Chain and belt shafts in a vehicle's gearbox end in ball bearings, which sit in caps on flat steel plates. One cap design must serve all six places.

- Plate: 5 or 6 mm thick, bore 76 mm, four M5 threads on a 90 mm circle. Datum is the plate's face away from the shaft.
- Bearings: 30 x 62 x 16 or 35 x 62 x 14 mm. Their outer end lies 2 mm outside the datum.
- The outer ring must be able to slide, as each shaft floats by 0.4 mm.
- Radial load up to 2 kN.
- On the shaft side a rotating flange begins 16 mm from the datum.
- Some caps face mud and water, so the end must be closed.
- Yearly need: 180.

Both bearings measure 62 mm outside, so one seat takes either. It is 16 mm deep; the narrower bearing rests on the same floor and leaves 2 mm of seat empty.

I turn the cap from 6061-T6. Pilot and seat are cut in one chucking, which keeps them concentric. Over the wide bearing 2 kN is only 2,000/(62 × 16) = 2 MPa, so aluminium will do.

The pilot is 75.9 mm, for easy entry into the 76 mm bore, and reaches 14 mm in, 2 mm short of the rotating flange. The seat has 0.02 mm of play, so the ring can slide.

Behind the seat a recess, 52 mm across and 2 mm deep, keeps the turning inner ring off the cap. A closed wall of 4 mm remains. The flange is 104 mm across and 8 mm thick, with four 5.5 mm holes.

The model, in CadQuery:

```python
"""Bearing cap. Its flange bears on z = 0."""

import cadquery as cq

SLIDE, REGISTER = 0.02, 0.1  # play of outer rings in their caps (H7), and of pilots and spigots in milled holes
CLEAR = {3: 3.4, 4: 4.5, 5: 5.5, 6: 6.6, 8: 9, 10: 11, 12: 13.5}

CAP_D, CAP_PCD, CAP_PILOT, CAP_REACH, CAP_FLANGE = 104, 90, 76, 14, 8
LAY_BEARING = (30, 62, 16)
CAP_FLOOR = LAY_BEARING[2] - CAP_REACH + 2
EDGE = 0.5

floor = LAY_BEARING[2] - CAP_REACH

pilot = cq.Workplane("XY").circle((CAP_PILOT - REGISTER) / 2).extrude(-CAP_REACH)

cap = (
    cq.Workplane("XY")
    .circle(CAP_D / 2)
    .extrude(CAP_FLANGE)
    .edges("%CIRCLE")
    .chamfer(EDGE)
    .union(pilot)
    # bearing seat, with a relief behind the inner ring
    .faces("<Z")
    .workplane(origin=(0, 0, 0))
    .cboreHole(52, LAY_BEARING[1] + SLIDE, CAP_REACH + floor, CAP_REACH + CAP_FLOOR)
    .faces("<Z")
    .edges()
    .chamfer(EDGE)
    # cap screws
    .faces(">Z")
    .workplane(origin=(0, 0, 0))
    .polarArray(CAP_PCD / 2, 45, 360, 4)
    .hole(CLEAR[5])
)

result = cap
```
